Two parallel thigh rails of a knee exerciser, 30 mm square steel tubes with 262 mm between centres, must be tied together by one part so that they move as a single frame. Measured from the rails' centres, the patient's thigh hangs between them in a cloth sling that reaches 45 mm down at the middle, the machine's cover can come up to 60 mm below, and 100 mm of each rail's length is free for the joint. The sling, with 8.5 kg in it, pulls the rails toward each other with 42 N a side, 17 mm above their centres; 1,500 a year are needed, for use indoors next to clothing.

A straight tie under the rails would cut through the sling, so this one bows down beneath it. At the middle its upper face lies 49 mm below the rails' centres, 4 mm under the cloth, and its lower face stays 9 mm inside the limit.

It is a mild steel strip, 46 mm wide and 1.5 mm thick, laser-cut. The bow is rolled to a radius of about 209 mm, and the ends are folded flat to lie under the rails, where they are welded.

The inward pull bends the bow. If the strip took all of it, the stress at the middle would be 42 N x 67 mm/17.25 mm³ = 163 MPa, against a yield of 235 MPa.

CAD program (FreeCAD, mm):

```python
"""Thigh brace. The origin lies midway between the rails' centres; x runs along the rails, and z points down."""

import math
import FreeCAD as App
import Part
from FreeCAD import Vector

TUBE = 30
STRIP = 1.5
BEND_R = 2
RAIL_Y = 131
RAIL_IN = RAIL_Y - TUBE / 2
BRACE_W = 46
BRACE_SAG = 50


def polar(radius, degrees, about=(0, 0)):
    return (about[0] + radius * math.cos(math.radians(degrees)), about[1] + radius * math.sin(math.radians(degrees)))


def run(nodes, shift=0):
    """Straights and arcs round nodes (x, y, radius), as a belt runs round pulleys: a positive radius turns left, 0 is a corner."""
    pairs = list(zip(nodes, nodes[1:]))
    ways = [math.degrees(math.atan2(b[1] - a[1], b[0] - a[0]) - math.asin((b[2] - a[2]) / math.dist(a[:2], b[:2]))) for a, b in pairs]
    touch = lambda node, way: polar(node[2] - shift, way - 90, node)
    spans = []
    for k, ((a, b), way) in enumerate(zip(pairs, ways)):
        spans.append((touch(a, way), touch(b, way)))
        if b[2] and k < len(pairs) - 1:
            after = ways[k + 1]
            turn = (after - way) % math.copysign(360, b[2])
            spans.append((touch(b, way), touch(b, way + turn / 2), touch(b, after)))
    return spans


def face_of(spans):
    edges = []
    for span in spans:
        points = [Vector(0, y, z) for y, z in span]
        curve = Part.LineSegment(*points) if len(points) == 2 else Part.Arc(*points)
        edges.append(curve.toShape())
    return Part.Face(Part.Wire(edges))


def strip(thick, *nodes):
    """The section of a bent strip whose middle line runs round the nodes."""
    left, right = run(list(nodes), thick / 2), run(list(nodes), -thick / 2)
    return face_of([*right, (right[-1][-1], left[-1][-1]), *[span[::-1] for span in left[::-1]], (left[0][0], right[0][0])])


def bow(y_end, y_bend, z_end, z_mid, small, straight=4):
    """Nodes of a strip that lies flat at z_end outside y_bend, turns over a small radius and bows out to z_mid."""
    way, sag = math.copysign(1, z_mid - z_end), abs(z_mid - z_end)
    big = (y_bend**2 + sag**2 - 2 * sag * small - straight**2) / (2 * sag)
    edge = z_end + way * small
    return [(-y_end, z_end, 0), (-y_bend, edge, way * small), (0, z_mid - way * big, -way * big), (y_bend, edge, way * small), (y_end, z_end, 0)]


section = strip(STRIP, *bow(RAIL_Y + 8, RAIL_IN, TUBE / 2 + STRIP / 2, BRACE_SAG, BEND_R + STRIP / 2, 12))
brace = section.translated(Vector(-BRACE_W / 2, 0, 0)).extrude(Vector(BRACE_W, 0, 0))

result = brace
Part.show(result)
```
